A work table slides over a fixed dust cover, while its rail and belt run beneath. This part joins table and drive round the cover's edges. Datum: mid-table at the height of the rail carriages' tops; x across, y rearward along travel, z up, mm.

- Carriages: M4 threads 5 deep at x −21 and 5, y ±22 and ±48.
- Belt clamp, top at z 0: M4 threads at x 22.5, y −3 and 7.
- Cover: x ±45, top at z 19, 1.5 sheet; skirts down to z 5. Fixed strips below reach z −1 at x ±44.
- Table, 160 × 180, underside at z 21: M5 screws at (±56, ±30), 5 mm dowels at (56, ±60).
- Sensor flag under z 0: M3 screws at (−24, 79.5), (−16, 79.5).
- Buffers, 15 across, centred at x 0, z 8; at home the front one ends at y −70. Impact 1.4 kN.
- Crash load: 600 N down at the table's edge.
- 600 a year.

The load has to go round the cover's skirts, so this is a wide, low U with two grooves in its floor, milled from 6061.

The floor is 15 mm thick, which gives both buffers a full face to strike. Walls 16 mm wide rise to z 21 on either side of a 96 mm gap, leaving the cover 3 mm a side. Grooves 7 mm wide let the skirts through with 1 mm beneath them.

Under the grooves only 4 mm of floor remains, and that is the weak section. With 600 N at the table's edge, 39 mm out from the groove's inner side, the stress is 600 × 39 / (156 × 4² / 6) = 56 MPa, a fifth of the alloy's yield.

Deep counterbores leave 5.6 mm under the M4 heads, so short screws suit the carriages' shallow threads.

The front ends at y −68, just clear of the buffer. The rear runs on to y 88 to hold the flag.

The part in build123d (millimetres):

```python
"""Saddle."""

from types import SimpleNamespace as Sizes
from build123d import *

RIGHT = (1, 0, 0)
BACK = (0, 1, 0)
UP = (0, 0, 1)
DOWN = (0, 0, -1)
CUT = Mode.SUBTRACT
SIDES = (-1, 1)
PITCH = {3: 0.5, 4: 0.7, 5: 0.8, 6: 1.0, 8: 1.25}
CLEARANCE = {3: 3.4, 4: 4.5, 5: 5.5, 6: 6.6, 8: 9.0}
COUNTERBORE = {3: (6, 3.4), 4: (8, 4.4), 5: (9, 5.4), 6: (11, 6.5)}
LEAD_IN = 0.4
TIGHT = -0.02
RAIL_15 = Sizes(w=15, h=15, waist=11, pitch=60, screw=4, head=7.5, sink=5.3, top=28, gap=4.3, block_w=34, block_l=61.4, steel_l=39.4, holes=(26, 26), deep=5)
CLAMP_SCREWS, CLAMP_AT = [(x, 5.5, RAIL_15.top) for x in (-2, 8)], {"Y belt": 54, "X belt": 291}
FLAG_SCREWS = [(10, -3, 0), (18, -3, 0)]
Y_RAIL = Location(Plane((-8, 78, 0), x_dir=BACK, z_dir=UP))
Y_BELT = Location(Plane((28, -150, 0), x_dir=BACK, z_dir=UP))
Y_CLAMP = Y_BELT * Pos(CLAMP_AT["Y belt"], 0, 0)
Y_COVER_TOP = 47
Y_SKIRT = 14
TABLE_Y = -95
TABLE_Z = 49
TABLE_SCREWS, TABLE_DOWELS = [(a * 56, b * 30) for a in SIDES for b in SIDES], [(56, s * 60) for s in SIDES]
SADDLE_W, SADDLE_Y, SADDLE_GAP, CARRIAGE_T, CARRIAGE_SEAT = 128, (-68, 88), 96, 15, 5.6
SADDLE = Pos(0, TABLE_Y, RAIL_15.top)
Y_BLOCKS = [Pos(0, TABLE_Y + s * 35 - Y_RAIL.position.Y, 0) * Y_RAIL for s in SIDES]
Y_SENSOR = Location(Plane((-34, -18.5, 0), x_dir=BACK, z_dir=UP))
Y_FLAG = Location(Plane((Y_SENSOR.position.X, Y_SENSOR.position.Y, RAIL_15.top), x_dir=RIGHT, z_dir=DOWN))


def on(frame, points):
    """Points of a frame, in the coordinates that the frame stands in."""
    return [tuple((frame * Pos(*p)).position) for p in points]


def level(points, z):
    return [(p[0], p[1], z) for p in points]


def facing(point, way):
    return Location(Plane(point, z_dir=way))


def block_holes(rail, blocks=(Pos(),)):
    return [p for block in blocks for p in on(block, [(a * rail.holes[0] / 2, b * rail.holes[1] / 2, rail.top) for a in SIDES for b in SIDES])]


PLANES = {"x": Plane.YZ, "y": Plane.XZ, "z": Plane.XY}


def prism(axis, corners, span, r=0.0, mode=Mode.ADD):
    """An outline extruded along an axis; a corner's third number is its own radius."""
    plane = PLANES[axis].offset(-span[1] if axis == "y" else span[0])
    with BuildSketch() as outline:
        Polygon(*[c[:2] for c in corners], align=None)
        for c in corners:
            if radius := (c[2] if len(c) > 2 else r):
                fillet(outline.vertices().sort_by_distance((*c[:2], 0))[0], radius)
    extrude(plane * outline.sketch, amount=span[1] - span[0], dir=plane.z_dir, mode=mode)


def slab(x, y, z, r=0.0, axis="z", mode=Mode.ADD):
    """A block between limits, its edges along one axis rounded."""
    (u, v), span = {"x": ((y, z), x), "y": ((x, z), y), "z": ((x, y), z)}[axis]
    prism(axis, [(u[0], v[0]), (u[1], v[0]), (u[1], v[1]), (u[0], v[1])], span, r, mode)


def about(size, middle=0.0):
    return (middle - size / 2, middle + size / 2)


def rods(points, way, d, length, mode=Mode.ADD):
    with Locations(*[facing(p, way) for p in points]):
        Cylinder(d / 2, length, align=(Align.CENTER, Align.CENTER, Align.MIN), mode=mode)


def holes(points, face, d, depth):
    """Holes that start in a face which looks along `face`."""
    rods(points, -Vector(face), d, depth, CUT)


def sink(points, face, d, mouth):
    with Locations(*[facing(p, -Vector(face)) for p in points]):
        Cone(mouth / 2, d / 2, (mouth - d) / 2, align=(Align.CENTER, Align.CENTER, Align.MIN), mode=CUT)


def tapped(points, face, m, depth):
    """Blind threads; the drill goes three pitches deeper."""
    holes(points, face, m, depth)
    holes(points, face, m - PITCH[m], depth + 3 * PITCH[m])


def counterbored(points, face, m, through, depth=None):
    holes(points, face, CLEARANCE[m], through)
    holes(points, face, COUNTERBORE[m][0], depth or COUNTERBORE[m][1])


def reamed(points, face, d, depth):
    holes(points, face, d, depth)
    sink(points, face, d, d + 2 * LEAD_IN)


SADDLE_BLOCK_HOLES = on(SADDLE.inverse(), block_holes(RAIL_15, Y_BLOCKS))
SADDLE_CLAMP_HOLES = on(SADDLE.inverse() * Y_CLAMP, CLAMP_SCREWS)
SADDLE_H = TABLE_Z - RAIL_15.top

with BuildPart() as saddle:
    slab(about(SADDLE_W), SADDLE_Y, (0, SADDLE_H), 2)
    slab(about(SADDLE_GAP), SADDLE_Y, (CARRIAGE_T, SADDLE_H), mode=CUT)  # the cover passes through here
    for s in SIDES:  # and its skirts here
        slab(sorted((s * SADDLE_GAP / 2, s * (SADDLE_GAP / 2 - 7))), SADDLE_Y, (Y_COVER_TOP - Y_SKIRT - 1 - RAIL_15.top, CARRIAGE_T), mode=CUT)
    counterbored(level(SADDLE_BLOCK_HOLES + SADDLE_CLAMP_HOLES, CARRIAGE_T), UP, 4, CARRIAGE_T, CARRIAGE_T - CARRIAGE_SEAT)
    tapped(level(TABLE_SCREWS, SADDLE_H), UP, 5, 10)
    reamed(level(TABLE_DOWELS, SADDLE_H), UP, 5 + TIGHT, SADDLE_H)
    tapped(on(SADDLE.inverse() * Y_FLAG, FLAG_SCREWS), DOWN, 3, 6)

result = saddle.part
```
